A tubular-key lock needs a core that turns the latch cam. Seven pins tie it to the knob until the key frees it. Datum: its axis, lock's back z 0, up positive.
- Pin seat below: top at z 20.27, bore 6.6 mm. Bushing: bore 6.7 mm, down to z -9.2.
- Barrel round it: bore 13.4 mm, with a thrust face at z 25.65 inside 11.9 mm.
- Pins: 1.5 mm, on a 10 mm circle every 45 degrees, none at 225. They must part at z 20.3.
- Key: bore 7.9 mm; lug at 225 degrees, 1.8 wide, from radius 3.0 outwards, reaching down to z 25.5. It turns this part. Top: z 30.
- Below z -9.5 it carries a 2 mm stop washer, 3 mm cam, 1.6 mm washer and 7 mm M6 locknut. Stop washer and cam have 6.2 mm holes with flats 4.75 mm apart.
- Torque 2 N m. Allow 60 N down on the cam, 37.5 mm out, square to the flats.
- 4,000 a year.

It is a slim round part with small bores, so I turn it from free-cutting brass bar on an automatic lathe, drill the pin bores and mill the notch and flats. It is chrome plated, as its end shows in the keyway.

The disc is 13.2 mm across, from z 20.3 to 25.5. Its underside is the shear plane. Seven bores of 1.6 mm leave 0.8 mm of brass to the rim. Above it a 7.7 mm post guides the key, with a 2 mm notch for the lug. Below it a 6.5 mm stem runs in seat and bushing and ends in a shoulder at z -9.5.

The tail is M6 with flats 4.6 mm apart. It is 15 mm long, so it stands 1.4 mm through the locknut. The thread starts 4 mm below the shoulder.

The tail is the weak section. The cam's 60 N at 37.5 mm bends its plain part across the flats with 60 x 37.5 / 17 = 132 MPa, and 2 N m adds about 80 MPa in shear, together 191 MPa. The thread starts inside the cam and carries the bending on to the locknut. Its root is only 4.77 mm across, so there the bending is 60 x 37.5 / 10.7 = 210 MPa. Half-hard brass bar typically yields near 300 MPa and holds this; soft bar would not.

CAD program (FreeCAD, mm):

```python
"""Spindle."""

from math import cos, radians, sin, tan
import FreeCAD as App
import Part
from FreeCAD import Vector

T = 2
LATCH_T = 3
CAM_Z = -14.5
LOCK_TOP = 30
BARREL_BORE = 13.4
POST_D = 7.7
KEY_ANGLE = 225
POST_NOTCH = 2
DISC_Z = 25.5
SHEAR_Z = 20.3
DISC_D = BARREL_BORE - 0.2
STEM_D = 6.5
PIN_HOLE = 1.6
PIN_CIRCLE = 5
PIN_ANGLES = [KEY_ANGLE + 45 * i for i in range(1, 8)]
TAIL_Z = CAM_Z + LATCH_T + T
TAIL_D = 6
TAIL_AF = 4.6
TAIL_END = TAIL_Z - 15
CENTRE_HOLE = 1.6


def polar(r, angle):
    return r * cos(radians(angle)), r * sin(radians(angle))


def turned(*profile):
    """A round piece about z, from its (radius, z) corners."""
    points = [Vector(r, 0, z) for r, z in profile]
    face = Part.Face(Part.makePolygon(points + points[:1]))
    return face.revolve(Vector(0, 0, 0), Vector(0, 0, 1), 360)


def spindle_profile():
    r, tail, disc, post = STEM_D / 2, TAIL_D / 2, DISC_D / 2, POST_D / 2
    return [(0, TAIL_END + CENTRE_HOLE), (CENTRE_HOLE * tan(radians(30)), TAIL_END), (tail - 0.7, TAIL_END), (tail, TAIL_END + 0.7), (tail, TAIL_Z), (r, TAIL_Z), (r, SHEAR_Z), (disc, SHEAR_Z),
            (disc, DISC_Z - 0.2), (disc - 0.2, DISC_Z), (post, DISC_Z), (post, LOCK_TOP - 0.3), (post - 0.3, LOCK_TOP), (0, LOCK_TOP)]


pin_holes = [
    Part.makeCylinder(PIN_HOLE / 2, DISC_Z - SHEAR_Z, Vector(*polar(PIN_CIRCLE, a), SHEAR_Z))
    for a in PIN_ANGLES
]
# takes the key's lug
a = Vector(POST_NOTCH + 1, -1, DISC_Z)
b = Vector(POST_NOTCH + 4, -1, DISC_Z)
c = Vector(POST_NOTCH + 4, 1, DISC_Z)
d = Vector(POST_NOTCH + 1, 1, DISC_Z)
notch_outline = Part.Wire([
    Part.LineSegment(a, b).toShape(),
    Part.LineSegment(b, c).toShape(),
    Part.LineSegment(c, d).toShape(),
    Part.Arc(d, Vector(POST_NOTCH, 0, DISC_Z), a).toShape(),
])
notch = Part.Face(notch_outline).extrude(Vector(0, 0, LOCK_TOP - DISC_Z))
notch = notch.rotated(Vector(0, 0, 0), Vector(0, 0, 1), KEY_ANGLE)
flats = [
    Part.makeBox(2, TAIL_D, TAIL_Z - TAIL_END, Vector(x, -TAIL_D / 2, TAIL_END))
    for x in (-TAIL_AF / 2 - 2, TAIL_AF / 2)
]

result = turned(*spindle_profile()).cut(pin_holes).cut(notch).cut(flats).removeSplitter()
Part.show(result)
```
